- Insulating body of the current transformer round a breaker pole's lower bar. It encloses the wound core and keeps it apart from the live bar.
- Datum: the bar's axis, at the middle of the sensor's bay. x runs across the bar, y along it, z up.
- Bar: 96 x 20 mm, 690 V, 2000 A, 12 kV impulse. It is pushed through after the body is made.
- Wound core: 111.2 mm wide, 48 mm high and 22 mm deep along the bar, with an eye of 101.2 x 26 mm.
- Leads: two, 3 mm apart, leaving straight down at the middle.
- Bay in the moulded pole: 116 mm wide. It is 27 mm deep and 52 mm high at its ends, 28 mm and 53 mm in the middle. Its two halves close from the sides and trap the sensor.
- Keep at least 14 mm of surface between bar and leads.
- Make 12,000 a year.

Between the core's eye and the bar there is only 2.6 mm at the sides and 3 mm above and below. Air alone would not hold 12 kV there, so epoxy fills the space. It is gelled under pressure round the finished winding, which drives it into the gaps between the wires and leaves no voids.

The window is 96.2 x 21 mm at its middle, just enough for the bar to pass, and widens to both faces. That leaves at least 2.4 mm of resin along the sides of the window. At its corners, where the core's eye is rounded by 3 mm, there is at least 2.15 mm, stressed at 12 / 2.15 = 5.6 kV/mm. Outside, the walls are 1.7 to 2.3 mm thick.

The body is 115.6 mm wide and 26.6 mm deep, so in these two directions it has at least 0.2 mm on each side in its bay, and it needs no screws. Its corners are rounded by 8 mm, and the rims of its two faces by 2 mm.

It is 51.6 mm high. Where its corners begin, 8.2 mm from the bay's ends, the bay is 52.14 mm high, which leaves 0.27 mm above and below. A body of 52 mm would have only 0.07 mm there, and one cast 0.2 mm too high would keep the pole's halves apart.

Without draft the resin would shrink onto the mould's core in the window and stick. So from the middle to both faces the window widens, and the outside narrows, by 0.5 degrees, which is 0.12 mm a side. At the winding's ends this takes 0.1 mm from the resin inside and outside it, which the thicknesses above allow for.

The leads come out through a 7 mm opening in the underside, formed by a slide. From the window's edge to that opening the surface path is about 24 mm, against the 14 mm asked for.

The model, in OpenSCAD:

```openscad
// Current sensor. The resin round the current transformer on the lower bar.
// The bar's axis is at x = 0, z = 0; the datum, at the middle of the bay, lies at y = 258.5.

$fn = 96;

BAR_T = 20;
POLE_ROOM = 58;
BAR_W = 96;
SENSOR_Y = [245, 272];
SENSOR_HALF_H = 26;
RING_EYE = [51.6, 17, 4];  // the sensor's core: half sizes and corner of its eye
RING_BUILD = 3;
RING_HALF = 7;
RING_WRAP = [1, 4];  // on the core's short ends and on its long limbs
DRAFT = 0.5;  // degrees, from the middle to both faces

middle = (SENSOR_Y[0] + SENSOR_Y[1]) / 2;
eps = 0.01;

// What the draft comes to over this depth.
function slope(depth) = abs(depth) * tan(DRAFT);

module rect(half_u, half_v, r) {
    offset(r = r)
        square([2 * (half_u - r), 2 * (half_v - r)], center = true);
}

// Extrudes an XZ section from start to end along y.
module prism_y(start, end) {
    translate([0, end, 0])
        rotate([90, 0, 0])
            linear_extrude(height = end - start)
                children();
}

// A block along y with corners of radius r and its end edges rounded by f.
// It narrows by the draft from its middle to both ends.
module rounded_pad(start, end, half_u, half_v, r, f) {
    length = end - start;
    translate([0, end, 0])
        rotate([90, 0, 0])
            hull()
                for (u = [-1, 1], v = [-1, 1])
                    translate([u * (half_u - r), v * (half_v - r), 0])
                        rotate_extrude()
                            hull() {
                                polygon([[0, 0], [r, length / 2], [0, length]]);
                                for (z = [f, length - f])
                                    translate([r - f - slope(length / 2 - f), z])
                                        circle(r = f);
                            }
}

// The core, with so much wrapped on its short ends and on its long limbs.
module sensor_ring(ends = 0, limbs = 0) {
    prism_y(middle - RING_HALF - limbs, middle + RING_HALF + limbs)
        difference() {
            rect(RING_EYE[0] + RING_BUILD + ends,
                 RING_EYE[1] + RING_BUILD + limbs,
                 RING_EYE[2] + RING_BUILD);
            rect(RING_EYE[0] - ends, RING_EYE[1] - limbs, RING_EYE[2] - ends);
        }
}

difference() {
    rounded_pad(SENSOR_Y[0] + 0.2, SENSOR_Y[1] - 0.2,
                POLE_ROOM - 0.2, SENSOR_HALF_H - 0.2, 8, 2);

    // the bar's way through, which widens from the middle to both faces
    for (face = SENSOR_Y)
        hull()
            for (y = [middle, face])
                prism_y(y - eps, y + eps)
                    square([BAR_W + 0.2, BAR_T + 1] + 2 * slope(y - middle) * [1, 1], center = true);

    // the core and its winding
    sensor_ring(RING_WRAP[0], RING_WRAP[1]);

    // for the leads
    translate([0, middle, -SENSOR_HALF_H - eps])
        cylinder(d = 7, h = SENSOR_HALF_H - RING_EYE[1] + eps);
}
```
